Design the clear right wall of a benchtop nitrogen cabinet, 300 a year without a mould, between front frame and back panel 445 mm apart, joined to a 6 mm floor and top, 334 mm over their outer faces, with its outer face 4 mm beyond their edges. Back and up from its lower front corner, it takes 6 mm rack sleeves at 74 and 374 by 77 and 257 mm, a relief valve's 7.8 mm spigot at 35 by 18, 7 mm buttons at 38 and 51.5 by 304, an 8 mm power socket at 79 by 304, 4.2 mm posts at 26 by 293.5 and 129 by 318.5, and at 140 by 313 an 11.8 mm gas stem, entering from inside with a 12.5 mm O-ring, that positions the control module. A foam pad, squeezed to 3 mm between module and wall, seals round these control openings. Outside, a latch strip pulls the front 19 mm with 95 N; washing uses mild detergent.

Gas, power and buttons pass through this wall, so openings decide its design. It is routed from 6 mm cast acrylic: one set-up cuts any pattern of holes, and no mould is needed.

Only the gas stem locates the control module. Its bore is 12 mm, 0.1 mm a side over the stem, and squeezes the O-ring. On the inner face the bore widens to 13.2 mm at 60 degrees, so the ring slides in without being cut.

The other module parts pass freely: 13 mm openings round the bushes and 6 mm holes round the posts. Two 13 mm holes for buttons 13.5 mm apart would leave a web of 0.5 mm, so the buttons share one slot.

Rack sleeves and relief spigot are bonded, with 0.1 mm of adhesive all round in holes of 6.2 and 8 mm. Floor and top lie in 2 mm rebates, and the 4 mm left behind these sets the cabinet's width.

The model, in build123d:

```python
"""Right side, drawn about its middle: inner face up, x forward, y up the wall.

Places are counted from the cabinet's front face and foot, 6 mm ahead of and 3 mm below
the wall's lower front corner; heights of the control parts are counted from BOX_Z.
"""

from build123d import *

DEPTH = 457
TOP = 337
WALL = 6
RUNNER_T = 3
HEIGHT = TOP - RUNNER_T
INNER_D = DEPTH - 2 * WALL
MID_Y = DEPTH / 2
MID_Z = RUNNER_T + HEIGHT / 2
REBATE = 2  # floor and top lie in the sides, so that the router sets the width whatever the sheet's thickness
SLEEVE_HOLE = 6.2
RACK_Y = 230
RACK_Z = 170
RACK_SPAN = 300
RACK_SCREW_PITCH = 180
RELIEF_Y = 41
RELIEF_Z = 21
SPIGOT_HOLE = 8
BOX_Z = 309
POST_ROOM = 6
BUTTONS, SOCKET, INLET, BOX_SCREWS = [(44, -2), (57.5, -2)], (85, -2), (146, 7), [(32, -12.5), (135, 12.5)]
NUT_ROOM = 13
INLET_HOLE = 12
INLET_LEAD = 13.2
LEAD_ANGLE = 60
DOWN = (Align.CENTER, Align.CENTER, Align.MAX)
CUT = Mode.SUBTRACT


def pair(pitch, middle=0):
    return [middle - pitch / 2, middle + pitch / 2]


RACK_SCREWS = [(y, z) for y in pair(RACK_SPAN, RACK_Y) for z in pair(RACK_SCREW_PITCH, RACK_Z)]
INLET_IN_WALL = MID_Y - INLET[0], BOX_Z + INLET[1] - MID_Z


def plate(length, width, t, *holes, corner=0):
    """A flat piece about its middle; each of holes is (diameter, places)."""
    with BuildPart() as p:
        with BuildSketch():
            RectangleRounded(length, width, corner) if corner else Rectangle(length, width)
            for d, places in holes:
                with Locations(*places):
                    Circle(d / 2, mode=CUT)
        extrude(amount=t)
    return p.part


def side_wall(hand):
    """Its inner face is up; x runs back (1) or forward (-1)."""
    with BuildPart() as p:
        add(plate(INNER_D, HEIGHT, WALL, (SLEEVE_HOLE, [(hand * (y - MID_Y), z - MID_Z) for y, z in RACK_SCREWS])))
        with Locations((0, 0, WALL)), GridLocations(0, HEIGHT - WALL, 1, 2):
            Box(INNER_D, WALL, REBATE, align=DOWN, mode=CUT)
    return p.part


def control_openings():
    """Room for buttons, socket, gas stem and posts; the foam pad has the same openings."""
    with BuildSketch() as s:
        SlotArc(Edge.make_line(*BUTTONS), NUT_ROOM)
        for d, places in (NUT_ROOM, [SOCKET]), (INLET_HOLE, [INLET]), (POST_ROOM, BOX_SCREWS):
            with Locations(*places):
                Circle(d / 2)
    return s.sketch


with BuildPart() as p:
    add(side_wall(-1))
    with BuildSketch(Plane((MID_Y, -MID_Z, WALL), x_dir=(-1, 0, 0), z_dir=(0, 0, -1))):
        with Locations((0, BOX_Z)):
            add(control_openings())
        with Locations((RELIEF_Y, RELIEF_Z)):
            Circle(SPIGOT_HOLE / 2)
    extrude(amount=WALL, dir=(0, 0, -1), mode=CUT)
    with Locations((*INLET_IN_WALL, WALL)):
        CounterSinkHole(INLET_HOLE / 2, INLET_LEAD / 2, counter_sink_angle=LEAD_ANGLE)

result = p.part
```
